A plastic cover, 583 mm wide, swings on two hinges and is pushed by a link at one end. Its skin can't take those forces, so a frame inside must. Heights are from the hinge axis, sideways distances from the cover's middle.

- Hinge blocks: seat 12 mm outward of the axis; M5 screws at ±220, heights 22 and 40.
- Link block: same plane, M5 at 224.7 to one side, heights 85 and 121. The side differs between left and right covers.
- Lining: two 7.1 mm press-in standoffs at ±145, height 99.
- Roof bosses end at height 318. Screws: ±50 and ±150, 2 mm inward of the axis; ±100 and ±200, 34 mm inward.
- Below the roof, room runs from 16.5 mm outward to 5.5 mm inward of the axis.
- Loads: 620 N from the link; 21 N m at each hinge when someone leans on the open cover.
- Outdoors, light; 8,000 a year.

The forces enter at the bottom and leave at the roof, so I want one sheet that joins both. Laser-cut 5052 aluminium, 3 mm thick, bends well and resists damp. The part weighs about 1.1 kg; steel of that thickness would weigh over 3.

The top edge turns inward as a flange that reaches 46 mm behind the axis and takes all eight roof screws. Both sides turn in by 20 mm. They matter most: beside the central opening each leg is 130 mm wide, and the flange makes it about 21 times as stiff as flat sheet. The 21 N m then gives about 60 MPa, against a yield near 190.

The opening, 230 × 190 mm, saves weight where little force runs. The upper corners are cut away, so the flanges never meet and need no welding. I put holes for the link block on both sides, so one part serves left and right covers.

The part in CadQuery (millimetres):

```python
"""Cover carrier, as it stands in the shut cover: x points outward and z up. The hinge axis runs along y at x = 262, z = 131; y = 0 is the cover's middle."""

import cadquery as cq

SIDES = (1, -1)
HINGE_Z = 131
HINGE_Y = 220
LINER_POSTS = [(s * 145, 230) for s in SIDES]
CARRIER_X, CARRIER_T, CARRIER_Z, CARRIER_HALF = 277, 3, 449, 245  # sheet frame inside each cover
CARRIER_SCREWS = [(x, s * y) for x, y in ((260, 50), (260, 150), (228, 100), (228, 200)) for s in SIDES]
KNUCKLE_SCREWS = (22, 40)
LUG_Z = 234
LUG_W = 28.6
LUG_SCREWS = (-18, 18)
LUG_FACE = -239


def flange(plane, start, rim, end, length):
    """A sheet that runs up the carrier's face from start to rim, then bends inward to x = end, with an inner radius of one thickness."""
    x, t = CARRIER_X, CARRIER_T
    return (
        plane.moveTo(x, start)
        .lineTo(x, rim - 2 * t)
        .tangentArcPoint((x - 2 * t, rim), relative=False)
        .lineTo(end, rim)
        .lineTo(end, rim - t)
        .lineTo(x - 2 * t, rim - t)
        .tangentArcPoint((x - t, rim - 2 * t), relative=False)
        .lineTo(x - t, start)
        .close()
        .extrude(length)
    )


t, half = CARRIER_T, CARRIER_HALF - 2 * CARRIER_T
edge = [(half, HINGE_Z), (half, 392), (214, 425), (214, CARRIER_Z - 2 * t)]
plate = (
    cq.Workplane("YZ", origin=(CARRIER_X - t, 0, 0))
    .polyline(edge + [(-y, z) for y, z in edge[::-1]])
    .close()
    .extrude(t)
)
top = flange(cq.Workplane("XZ", origin=(0, 214, 0)), 430, CARRIER_Z, 216, 428)
side = flange(cq.Workplane("XY", origin=(0, 0, 156)), half - 10, CARRIER_HALF, CARRIER_X - 20, 388 - 156)
carrier = plate.union(top).union(side).union(side.mirror("XZ"))

window = (
    cq.Workplane("YZ", origin=(CARRIER_X - 2 * t, 0, 295))
    .rect(230, 190)
    .extrude(3 * t)
    .edges("|X")
    .fillet(20)
)
carrier = carrier.cut(window)

holes = [(s * HINGE_Y, HINGE_Z + z) for s in SIDES for z in KNUCKLE_SCREWS]
holes += [(s * (LUG_FACE + LUG_W / 2), LUG_Z + z) for s in SIDES for z in LUG_SCREWS]
for points, d in ((holes, 5.5), (LINER_POSTS, 7.1)):
    carrier = carrier.cut(
        cq.Workplane("YZ", origin=(CARRIER_X - t - 1, 0, 0)).pushPoints(points).circle(d / 2).extrude(t + 2)
    )
carrier = carrier.cut(
    cq.Workplane("XY", origin=(0, 0, CARRIER_Z - t - 1)).pushPoints(CARRIER_SCREWS).circle(4.8 / 2).extrude(t + 2)
)

result = carrier
```
